A garden swing's canopy is open at its two ends, where a frame of steel tube shows, and this piece closes one of them. Measured from the underside of the roof cloth at its crown, the roof's edge follows a radius of 1,211 mm, slopes of 10 degrees and corners of 121 mm radius down to sides 1,161 mm apart, and a round rail just inside the piece has its lower side 232 mm down, though its flattened ends reach 237 mm. The piece is sewn to the roof all round that edge and hangs free below, in sun, rain and light wind; with two to a canopy, 40,000 are needed each year.

The piece carries almost nothing and has to hang flat, so it is one layer of 0.5 mm polyester cloth. Its top and sides repeat the roof's profile, 1,161 mm wide at the bottom, so the seam runs round without gathers.

The lower edge is free to choose. It lies about 240 mm below the crown, which covers the round length of the rail with some 8 mm to spare and its flattened ends with 3 mm.

That edge hangs loose and would fray, so 12 mm of cloth is turned over and sewn as a hem. The curved edge has no hem, because the folded tape that joins it to the roof covers the cut from inside. On the outside that cut would still lie bare, and so would the cut end of the hem, which is turned only once; both could fray back to their stitches. The piece is therefore overlocked all round before it is hemmed and sewn to the roof, which takes one more pass of some 2.6 m. Nothing is trimmed off in that pass, so the edge keeps its die-cut line.

The outline is symmetrical, so the same piece fits both ends of the canopy. Since every piece has the same curved edge, it is cut on a steel-rule die from stacked cloth, which keeps the seams matching at 40,000 a year.

CAD program (FreeCAD, mm):

```python
"""Canopy end. Y points up and Z out of the canopy; the origin lies 115.5 mm below the underside of the roof cloth at its crown."""

from math import cos, radians, sin

import FreeCAD as App
import Part
from FreeCAD import Vector


def polar(length, angle):
    return Vector(length * cos(radians(angle)), length * sin(radians(angle)), 0)


CLOTH = 0.5
CANOPY_D = 1162
ARCH = (22, 1.2)
ARCH_TOP = 104
CORNER_R = 110
CROWN_R = 1200
ROOF_ANGLE = 10
VALANCE, END_VALANCE, HEM = -138, -124, 12
ARCH_Y = CANOPY_D / 2 - 2 * CLOTH - ARCH[0] / 2
ROOF = (ARCH_Y - CORNER_R - (CROWN_R - CORNER_R) * sin(radians(ROOF_ANGLE))) / cos(radians(ROOF_ANGLE))
EAVES = ARCH_TOP - CROWN_R + (CROWN_R - CORNER_R) * cos(radians(ROOF_ANGLE)) - ROOF * sin(radians(ROOF_ANGLE))

ROOF_GROW = ARCH[0] / 2 + 1.5 * CLOTH


def face(curves):
    return Part.Face(Part.Wire([curve.toShape() for curve in curves]))


def end_outline(bottom):
    grow = ROOF_GROW - CLOTH / 2
    side = ARCH_Y + grow
    corner_r, crown_r = CORNER_R + grow, CROWN_R + grow
    left = Vector(CORNER_R - ARCH_Y, EAVES, 0)
    right = Vector(ARCH_Y - CORNER_R, EAVES, 0)
    crown = Vector(0, ARCH_TOP - CROWN_R, 0)
    start, end = 90 + ROOF_ANGLE, 90 - ROOF_ANGLE
    p1 = Vector(-side, bottom, 0)
    p2 = Vector(-side, EAVES, 0)
    p3 = left + polar(corner_r, start)
    p4 = crown + polar(crown_r, start)
    p5 = crown + polar(crown_r, end)
    p6 = right + polar(corner_r, end)
    p7 = Vector(side, EAVES, 0)
    p8 = Vector(side, bottom, 0)
    return face([
        Part.LineSegment(p1, p2),
        Part.Arc(p2, left + polar(corner_r, (180 + start) / 2), p3),
        Part.LineSegment(p3, p4),
        Part.Arc(p4, crown + polar(crown_r, 90), p5),
        Part.LineSegment(p5, p6),
        Part.Arc(p6, right + polar(corner_r, end / 2), p7),
        Part.LineSegment(p7, p8),
        Part.LineSegment(p8, p1),
    ])


# The cloth's section: the end panel, folded up into a hem at the bottom.
# Its cut edge is overlocked all round, without trimming, before it is hemmed; the thread isn't drawn.
FOLD_R = 1.5 * CLOTH
INNER_R, OUTER_R = FOLD_R - CLOTH / 2, FOLD_R + CLOTH / 2
x = -CANOPY_D / 2
s1 = Vector(x, ARCH_TOP + ARCH[0], -CLOTH / 2)
s2 = Vector(x, END_VALANCE, -CLOTH / 2)
s3 = Vector(x, END_VALANCE, FOLD_R + OUTER_R)
s4 = Vector(x, END_VALANCE + HEM, FOLD_R + OUTER_R)
s5 = Vector(x, END_VALANCE + HEM, FOLD_R + INNER_R)
s6 = Vector(x, END_VALANCE, FOLD_R + INNER_R)
s7 = Vector(x, END_VALANCE, CLOTH / 2)
s8 = Vector(x, ARCH_TOP + ARCH[0], CLOTH / 2)
section = face([
    Part.LineSegment(s1, s2),
    Part.Arc(s2, Vector(x, END_VALANCE - OUTER_R, FOLD_R), s3),
    Part.LineSegment(s3, s4),
    Part.LineSegment(s4, s5),
    Part.LineSegment(s5, s6),
    Part.Arc(s6, Vector(x, END_VALANCE - INNER_R, FOLD_R), s7),
    Part.LineSegment(s7, s8),
    Part.LineSegment(s8, s1),
])
outline = end_outline(VALANCE - HEM).translated(Vector(0, 0, -HEM))
panel = section.extrude(Vector(CANOPY_D, 0, 0)).common(outline.extrude(Vector(0, 0, 2 * HEM)))

result = panel
Part.show(result)
```
